- 80 a year, used in pairs, for a seabed crawler's track frame.
- The track's drive stands on a 12 mm plate, and belt pull tries to tip it toward a bulkhead that is square to that plate. The brace stiffens the plate between the two.
- Datum: the corner of bulkhead and plate. Along the plate is x, off the plate is h.
- Bulkhead: two 6.6 holes at h 36 and 58.
- Plate: three 6.6 holes at x 13, 83 and 145.
- The drive's axis stands at x 199. The braces lie 70 to either side of the line from bulkhead to axis.
- Over each brace the head of an M6 cap screw, 10 across, stands on the bulkhead at h 75.5, 64 from that line.
- A sprocket of 118.4 radius turns on that axis, its lower face at h 13. The drive's flange, 75 in radius and 10 high, lies under it.
- Load: 3 kN toward the bulkhead at h 92, shared by two braces.
- Seawater and sand.

Each brace takes 1.5 kN x 92 mm = 138 N m, which presses the top of its root against the bulkhead. A deep web does this best, so it is a flat 10 mm aluminium plate on edge, cut by laser. Its seating edges are milled square, and M6 threads are tapped into them.

At the bulkhead it is 67 high and reaches past both screws. It slopes down to 35 at x 95, where the sprocket's rim comes near: at this offset the rim starts at x 100. The plate carries the bending from the drive up to the screw at x 83. Beside that hole the brace is 40 high with about 1,580 mm³ left, so the whole 138 N m gives 87 MPa.

Beyond that only a tail 11 high goes on, 2 mm under the sprocket. It carries the last screw, at x 145, and ends 7 mm short of the drive's flange.

The part in build123d (millimetres):

```python
"""Drive brace. The corner of bulkhead and plate lies at X -217, Y -92; the brief's x runs toward -X, its h toward +Y."""

import math
from typing import NamedTuple
from build123d import *

MID_Y = 15
PLATE_T = 12
INNER_U = -104
BAY_U = -21.5
BAY_L = 217
BULKHEAD_T = 15
BRACE_T = 10
BRACE_SCREW_U = (-56, -34)
BRACE_SCREW_A = (-230, -300, -362)
BRACE_KNEE = -312
BRACE_END = -372
FLANGE_U = INNER_U + PLATE_T
COARSE = {3: 0.5, 4: 0.7, 5: 0.8, 6: 1, 8: 1.25, 12: 1.75}
UP = (0, 0, 1)
WEST = (-1, 0, 0)
NORTH = (0, 1, 0)


class Holes(NamedTuple):
    """Like holes that enter at the points and run along one way."""
    points: list
    along: tuple
    d: float
    depth: float
    blind: bool = False
    tap: float = 0
    tap_depth: float = 0
    pitch: float = 0
    sink: float = 0
    counter: tuple = ()
    ream: bool = False


def tapped(m, points, along, length, pitch=0, through=False):
    pitch = pitch or COARSE[m]
    return Holes(points, along, round((m - pitch) * 20) / 20 if m < 14 else round((m - pitch) * 4) / 4,
                 length if through else length + math.ceil(2 * pitch), not through, m, length, pitch)


def grid(xs, ys, z):
    return [(x, y, z) for x in xs for y in ys]


def mouths(holes, sunk=0):
    """Each hole's place, its Z pointing out of the hole."""
    way = Vector(holes.along).normalized()
    return [Location(Plane(Vector(p) + way * sunk, z_dir=-way)) for p in holes.points]


def half_section(points):
    """The face between the points (radius, z), ready to revolve."""
    with BuildSketch(Plane.XZ) as section:
        Polygon(*points, align=None)
    return section.sketch


def drill(*groups):
    """Cuts holes in the part that is being built."""
    for h in groups:
        r = h.d / 2
        wall = [(r, 0)]
        if h.tap:
            wall = [(h.tap / 2, 0), (h.tap / 2, -h.tap_depth)] + [(r, -h.tap_depth)] * h.blind
        elif h.sink:
            wall = [(h.sink / 2, 0), (r, r - h.sink / 2)]
        elif h.counter:
            wall = [(h.counter[0] / 2, 0), (h.counter[0] / 2, -h.counter[1]), (r, -h.counter[1])]
        if h.blind or not h.tap:
            wall.append((r, -h.depth))
        cutter = Solid.revolve(half_section([(0, 0), *wall, (0, -h.depth - 0.6 * r * h.blind)]).face(), 360, Axis.Z)
        with Locations(*mouths(h)):
            add(cutter, mode=Mode.SUBTRACT)


def rounded(points, radius, keep=lambda v: False):
    with BuildSketch() as outline:
        Polygon(*points, align=None)
        fillet([v for v in outline.vertices() if not keep(v)], radius)
    return outline.sketch


BRACE_ROOT, BRACE_TAIL = MID_Y - BAY_L - BULKHEAD_T, FLANGE_U + 11
BRACE_HOLES = (tapped(6, grid([BRACE_ROOT], BRACE_SCREW_U, BRACE_T / 2), WEST, 17), tapped(6, grid(BRACE_SCREW_A[:-1], [FLANGE_U], BRACE_T / 2), NORTH, 10),
               tapped(6, [(BRACE_SCREW_A[-1], FLANGE_U, BRACE_T / 2)], NORTH, BRACE_TAIL - FLANGE_U, through=True))


def drive_brace_outline():
    top = BAY_U - 3.5
    return rounded([(BRACE_ROOT, FLANGE_U), (BRACE_ROOT, top), (BRACE_ROOT - 24, top), (BRACE_KNEE, FLANGE_U + 35), (BRACE_KNEE, BRACE_TAIL), (BRACE_END, BRACE_TAIL), (BRACE_END, FLANGE_U)],
                   4.25, lambda v: v.X in (BRACE_ROOT, BRACE_END))


with BuildPart() as brace:
    extrude(drive_brace_outline(), amount=BRACE_T, dir=UP)
    drill(*BRACE_HOLES)

result = brace.part
```
